Two of these side plates, 160 mm apart, form the box of each curved tine on a refuse grab. With the tine closed, count outward and upward from its hinge axis. The hinge boss is 130 mm in diameter. A 50 mm cylinder pin passes through both plates at (440, 30), held by a keeper with two M12 screws, 70 mm apart. The tip is at (-467, -2014). On the inner side a 10 mm shell follows an arc, its outer face at 570 mm radius about (210, -1100), with straight runs to hinge and tip. The cylinder pushes with 157 kN, which presses the tip into refuse with 32 kN; each plate takes half. Wet, abrasive waste surrounds it. The yearly need is 240.

The shell fixes the inner edge; the outer edge is mine. I draw it as an arc of 850 mm radius about (160, -1010), which makes the plate 230 mm deep at the belly and lets it narrow to about 70 mm, measured square across, at the toe, where it must enter the refuse.

At the belly the tip's force acts at 1.24 m: 40 kNm on two plates of 12 mm is 189 MPa. At the toe, 0.173 m from the force, it is 5.5 kNm on 70 mm of depth and 281 MPa. Both stay below the 355 MPa yield of S355 before the shell and the back strip help, the toe by a factor of only 1.26.

An ear of 80 mm radius carries the cylinder pin, joined by tangents to one of 110 mm round the hinge. The pin presses with 78.5 kN / (50 × 12) = 131 MPa. The keeper's threads lie below the pin.

Outline and holes are laser cut, the pin hole at 46 mm and the keeper's two at 10.2 mm for their M12 threads; the program draws them finished. The pin holes are bored in line to 50 mm after welding, because the two plates pull out of line as they cool.

The part in CadQuery (millimetres):

```python
"""Tine cheek. x runs outward and y upward; the hinge axis is at (520, 2050), not at the origin."""

from math import asin, atan2, cos, degrees, hypot, radians, sin
import cadquery as cq

SIDES = (-1, 1)
WELD_PLAY = 0.4
ROOT_GAP = 0.1
HINGE = (520, 2050)
ROD_PIN = (960, 2080)
HINGE_R = 110
CYLINDER_PIN_D = 50
EAR_R = 80
KEEPER, KEEPER_BITE, KEEPER_BOLT = (40, 110, 8), 8, 35  # DIN 15058
BOSS_OD = 130
CHEEK_T = 12
SHELL_T = 10
BELLY_CENTRE, BELLY_R, BELLY_ANGLES, BELLY_LEGS = (730, 950), 560, (42, 156), (760, 880)  # angles count outward from straight up
BACK_CENTRE, BACK_R, BACK_ANGLES, BACK_LEGS = (680, 1040), 850, (54, 167), (590, 480)
CHEEK_TOE = 680


def polar(radius, angle, centre=(0, 0)):
    return centre[0] + radius * cos(radians(angle)), centre[1] + radius * sin(radians(angle))


def link(a, ra, b, rb, thickness):
    """Two circles and the web between their tangents."""
    way, lean = degrees(atan2(b[1] - a[1], b[0] - a[0])), 90 - degrees(asin((ra - rb) / hypot(b[0] - a[0], b[1] - a[1])))
    return (
        cq.Workplane("XY")
        .moveTo(*polar(ra, way - lean, a))
        .lineTo(*polar(rb, way - lean, b))
        .threePointArc(polar(rb, way, b), polar(rb, way + lean, b))
        .lineTo(*polar(ra, way + lean, a))
        .threePointArc(polar(ra, way + 180, a), polar(ra, way - lean, a))
        .close()
        .extrude(thickness)
    )


def keeper_offset(pin_d):
    return pin_d / 2 - KEEPER_BITE + KEEPER[0] / 2


def keeper_holes(centre, d, way):
    """The places of the tapped holes of a pin's keeper, above (1) or below (-1)."""
    return [(centre[0] + s * KEEPER_BOLT, centre[1] + way * keeper_offset(d)) for s in SIDES]


def on_curve(centre, radius, angle, run=0):
    """A point of a tine's arc, or one that lies run further along its tangent, toward the tip."""
    return polar(run, -angle, polar(radius, 90 - angle, centre))


belly = BELLY_R + SHELL_T + ROOT_GAP
(a0, a1), (b0, b1) = BELLY_ANGLES, BACK_ANGLES
cheek = (
    cq.Workplane("XY")
    .moveTo(*HINGE)
    .lineTo(*on_curve(BELLY_CENTRE, belly, a0, -BELLY_LEGS[0] - HINGE_R))
    .lineTo(*on_curve(BELLY_CENTRE, belly, a0))
    .threePointArc(on_curve(BELLY_CENTRE, belly, 90), on_curve(BELLY_CENTRE, belly, a1))
    .lineTo(*on_curve(BELLY_CENTRE, belly, a1, CHEEK_TOE))
    .lineTo(*on_curve(BACK_CENTRE, BACK_R, b1, BACK_LEGS[1]))
    .lineTo(*on_curve(BACK_CENTRE, BACK_R, b1))
    .threePointArc(on_curve(BACK_CENTRE, BACK_R, 90), on_curve(BACK_CENTRE, BACK_R, b0))
    .lineTo(*on_curve(BACK_CENTRE, BACK_R, b0, -BACK_LEGS[0] - HINGE_R))
    .close()
    .extrude(CHEEK_T)
    .union(link(HINGE, HINGE_R, ROD_PIN, EAR_R, CHEEK_T))
)
bores = (
    cq.Workplane("XY")
    .pushPoints([HINGE])
    .circle((BOSS_OD + WELD_PLAY) / 2)
    .extrude(CHEEK_T)
    .pushPoints([ROD_PIN])
    .circle(CYLINDER_PIN_D / 2)
    .extrude(CHEEK_T)
    .pushPoints(keeper_holes(ROD_PIN, CYLINDER_PIN_D, -1))
    .circle(12 / 2)
    .extrude(CHEEK_T)
)

result = cheek.cut(bores)
```
